- Seals the cable entry plate of a pressurised painting robot against its cast base, so that purge air stays in and solvent vapour out.
- Datum: the centre of the opening.
- Entry plate and its seat: both 260 × 172 mm, corners 12 mm in radius.
- Opening in the base: 204 × 116 mm, corners 14 mm in radius.
- Eight M6 screws: at x = ±117 with y = −73, 0 and 73, and at x = 0 with y = ±73. Round each stands a steel ring, 10 mm across and 2 mm thick, which sets the gap.
- Inside pressure: at least 50 Pa above the booth.
- The plate is taken off for service.
- Yearly need: 300.

With only a slight pressure to hold and a cast base to follow, a soft closed-cell foam does the work at little screw force. The steel rings fix the gap at 2 mm. Sheet of 3 mm is therefore squeezed by a third, whatever the torque on the screws.

The outline follows the plate and the window follows the opening, which leaves a band 28 mm wide all round. Eight 10 mm holes take the rings and keep them in place while the plate goes on. Inward of each hole at least 10 mm of foam remains, so the seal runs unbroken between the room and the screws; outward there are 8 mm.

It is a flat shape with no thickness to form, so it is cut from sheet in one stroke.

The model, in build123d:

```python
"""Entry gasket."""

from functools import cache
from build123d import *

ENTRY_X = 130
ENTRY_Y = 86
WINDOW_X = 102
WINDOW_Y = 58
ENTRY_SCREWS = [Pos(x, y, 0) for x in (-117, 0, 117) for y in (-73, 0, 73) if x or y]
FOAM = 3
SPACER = 10


@cache
def make_entry_gasket():
    with BuildPart() as gasket:
        with BuildSketch():
            RectangleRounded(2 * ENTRY_X, 2 * ENTRY_Y, 12)
            RectangleRounded(2 * WINDOW_X, 2 * WINDOW_Y, 14, mode=Mode.SUBTRACT)
            with Locations(ENTRY_SCREWS):
                Circle(SPACER / 2, mode=Mode.SUBTRACT)
        extrude(amount=FOAM)
    return gasket.part


result = make_entry_gasket()
```
